Behind a round flap in the conical cover of a serving robot sit a power button and a charging socket, and a spilt drink must not get past them into the electronics. The cover is 2.5 mm ABS of about 207 mm radius there, leans back 22° and has a 78 mm hole; measured inward from its outer face along the hole's axis, the flap's plug reaches 10 mm deep with a bead 79.6 mm across, and a steel panel lies parallel at 24 mm, carrying a foam ring 56 mm inside, 74 mm outside and 3.5 mm thick when squeezed. Button and socket reach up to 26 mm from the axis and fingers must get at them; the part that closes this gap carries no other load, and 400 are needed a year.

The gap calls for a funnel: wide at the cover for the flap's plug, narrower at the panel. The mouth is 81 mm, which clears the 79.6 mm bead, and stays straight to 10 mm depth, where the plug ends. The throat is 60 mm, 4 mm outside the button, and its end face presses on the foam ring at 20.5 mm.

The shape also handles the spill. With the axis tipped up 22°, the throat's lowest edge lies about 1 mm higher than the lip of the cover's hole. Liquid that gets in collects in the mouth and runs out over the lip first.

The outer end follows the inside of the cone. The 5 mm wall gives it a ring wide enough to bond.

At 400 a year a mould for this curved end isn't worth its price, so the well is printed in ABS, which bonds to the ABS cover. It stands on its throat, and the outside widens at 45°, so that flank needs no support.

CAD program (build123d, mm):

```python
"""Service well."""

from functools import cache
from math import atan2, cos, degrees, radians, sin, tan
from build123d import *

WALL = 2.5  # formed and moulded covers
FLANK_LOW = (223, 319)
FLANK_TOP = (176, 434)
NECK_R = 166
NECK_Z = 480
CONE_HOLE_R = 138
CONE_ROUND = 5
CONE_LEAN = degrees(atan2(FLANK_LOW[0] - FLANK_TOP[0], FLANK_TOP[1] - FLANK_LOW[1]))
FLAP_Z = 358
WELL_MOUTH, WELL_THROAT, WELL_WALL, WELL_DEEP = 81, 60, 5, 20.5


def polar(radius, angle):
    """A point in plan; the angle runs from the front toward +X."""
    return radius * sin(radians(angle)), -radius * cos(radians(angle))


def facing(radius, angle, z, rise=0.0):
    """A plane that looks outward at that place, raised by an angle; its Y points up."""
    return Plane((*polar(radius, angle), z), x_dir=(*polar(1, angle + 90), 0), z_dir=(*polar(cos(radians(rise)), angle), sin(radians(rise))))


def on_cone(angle, z):
    """The plane that touches the cone's straight flank."""
    return facing(FLANK_LOW[0] - (z - FLANK_LOW[1]) * tan(radians(CONE_LEAN)), angle, z, CONE_LEAN)


def cone_section(inset=0.0):
    """The outer part of the cone's section, smaller all round by inset; it runs on below its foot."""
    low, high, neck = FLANK_LOW, FLANK_TOP, (NECK_R, NECK_Z)
    equator = (low[0] / cos(radians(CONE_LEAN)), low[1] - low[0] * tan(radians(CONE_LEAN)))
    flank = (Vector(high) - Vector(low)).normalized()
    with BuildSketch(mode=Mode.PRIVATE) as section:
        with BuildLine():
            TangentArc(low, equator, tangent=-flank)
            Line(low, high)
            TangentArc(high, neck, tangent=flank)
            Polyline(neck, (0, NECK_Z), (0, equator[1]), equator)
        make_face()
        fillet(section.vertices().sort_by_distance((*neck, 0))[0], CONE_ROUND)
        if inset:
            offset(amount=-inset)
        split(bisect_by=Plane.YZ.offset(CONE_HOLE_R / 2))
    return section.sketch_local


@cache
def cone_body(inset=0.0):
    return Rot(0, 0, 45) * Solid.revolve((Plane.XZ * cone_section(inset)).face(), 360, Axis.Z)


def cone_under(z, inset=0.0):
    """The cone as a piece at that height on its flank sees it."""
    return on_cone(0, z).location.inverse() * cone_body(inset)


throat, mouth = WELL_THROAT / 2, WELL_MOUTH / 2
knee = mouth - throat - WELL_DEEP
with BuildPart() as well:
    with BuildSketch(Plane.XZ):
        Polygon((throat, -WELL_DEEP), (throat + WELL_WALL, -WELL_DEEP), (mouth + WELL_WALL, knee), (mouth + WELL_WALL, 0), (mouth, 0), (mouth, knee),
                (throat, 1.5 - WELL_DEEP), align=None)
    revolve(axis=Axis.Z)
    add(cone_under(FLAP_Z, WALL), mode=Mode.INTERSECT)

result = well.part
```
